In a robot joint, one piece has to hold the motor and the front shaft bearing in line with the gear. Datum is the end face of the joint's housing, positive outward. The housing has an 88 mm bore and M4 threads on a 102 mm circle. A strain-wave gear, 110 mm across with a 46 mm centring bore, is bolted on by twelve M4 screws on that circle and clocked by a 3 mm dowel; it passes up to 204 Nm. The 76 mm stator lies from -35 to -6 mm and the 37 by 7 mm bearing from -4 to +3. A 32 by 4 mm shaft seal sits outside the bearing. At -40 mm a rear plate with a 76 mm spigot and a brake are held by four M3 screws. 200 a year.

Everything here is concentric, and the air gap and the gear depend on it, so I turn the case from 6061 bar and drill the bolt circles on the mill. Aluminium also carries the stator's heat out to the housing.

A 4 mm flange is clamped between gear and housing. The gear's torque passes through it under the twelve screws: at 3 kN each and a friction of 0.15 they hold 12 × 3,000 × 0.15 × 0.051 = 275 Nm, more than the 204 Nm peak. The reamed dowel hole only clocks the parts.

A 5 mm hub in front centres the gear and gives the seal its bore. The body fits the 88 mm housing bore with 0.04 mm of play, and the stator is bonded with 0.06 mm. That leaves a wall of 6 mm, enough for M3 threads on an 82 mm circle at the rear. The stator stops against a 2 mm step, so its place along the shaft needs no gauge.

The part in OpenSCAD (millimetres):

```openscad
// Shoulder motor case.

$fn = 96;

FIT = 0.04;     // play of a pilot, on the diameter
GLUE = 0.06;    // play of a bonded seat, on the diameter
LEAD_IN = 0.5;  // chamfer
DOWEL = 3;
CASE_FLANGE = 4;

// Heights run outward along the axis, from where the two axes cross;
// the housing's end face lies at the height "face".
face = 104;
gear_od = 110;
gear_pcd = 102;
bolts = 12;  // on each ring of the gear
case_od = 88;
case_screw = 3;
stator_od = 76;
stator_length = 29;
bearing_od = 37;
bearing_width = 7;
seal_od = 32;
seal_width = 4;
hub_od = 46;

front_wall = face + 3 - bearing_width;
gear_foot = face + CASE_FLANGE;
hub_top = gear_foot + seal_width + 1;
stator_top = front_wall - 2;
stator_foot = stator_top - stator_length;
case_rear = stator_foot - 5;
case_pcd = (case_od + stator_od) / 2;

pitch = 0.5;  // of the case screw
clear = 4.5;  // for the gear's screws
eps = 0.1;

// A closed outline of [r, z]; a third figure chamfers that corner.
function chamfered(points) =
    let (n = len(points))
    [for (k = [0 : n - 1])
        let (p = points[k], corner = [p[0], p[1]])
        each len(p) == 2 ? [corner] :
            [for (q = [points[(k + n - 1) % n], points[(k + 1) % n]])
                let (edge = [q[0], q[1]] - corner)
                corner + edge * p[2] / norm(edge)]];

module circle_of(pcd, count, start = 0) {
    for (k = [0 : count - 1])
        rotate([0, 0, start + 360 * k / count])
            translate([pcd / 2, 0, 0])
                children();
}

module motor_case_body() {
    out = (case_od - FIT) / 2;
    hub = (hub_od - FIT) / 2;
    stator = (stator_od + GLUE) / 2;
    seat = front_wall + bearing_width;
    bearing = (bearing_od + FIT) / 2;  // bonded with retaining compound

    rotate_extrude($fn = 240)
        polygon(chamfered([
            [out, case_rear, LEAD_IN],
            [out, face],
            [gear_od / 2, face, 0.3],
            [gear_od / 2, gear_foot, 0.3],
            [hub, gear_foot],
            [hub, hub_top, LEAD_IN],
            [seal_od / 2, hub_top, LEAD_IN],
            [seal_od / 2, seat],
            [bearing, seat],
            [bearing, front_wall, LEAD_IN],
            [stator - 2, front_wall],
            [stator - 2, stator_top],
            [stator, stator_top],
            [stator, case_rear, LEAD_IN]
        ]));
}

module flange_hole(d) {
    translate([0, 0, face - eps])
        cylinder(d = d, h = CASE_FLANGE + 2 * eps);
}

// A blind thread is drilled three pitches deeper than it is tapped.
module tapped_hole(d, depth) {
    translate([0, 0, -eps]) {
        cylinder(d = d, h = depth + eps);
        cylinder(d = d - pitch, h = depth + 3 * pitch + eps);
    }
}

module motor_case() {
    difference() {
        motor_case_body();

        // gear bolts
        circle_of(gear_pcd, bolts, 180 / bolts)
            flange_hole(clear);

        // gear dowel
        circle_of(gear_pcd, 1)
            flange_hole(DOWEL);

        // case bolts
        translate([0, 0, case_rear])
            circle_of(case_pcd, 4, 45)
                tapped_hole(case_screw, 8.5);
    }
}

motor_case();
```
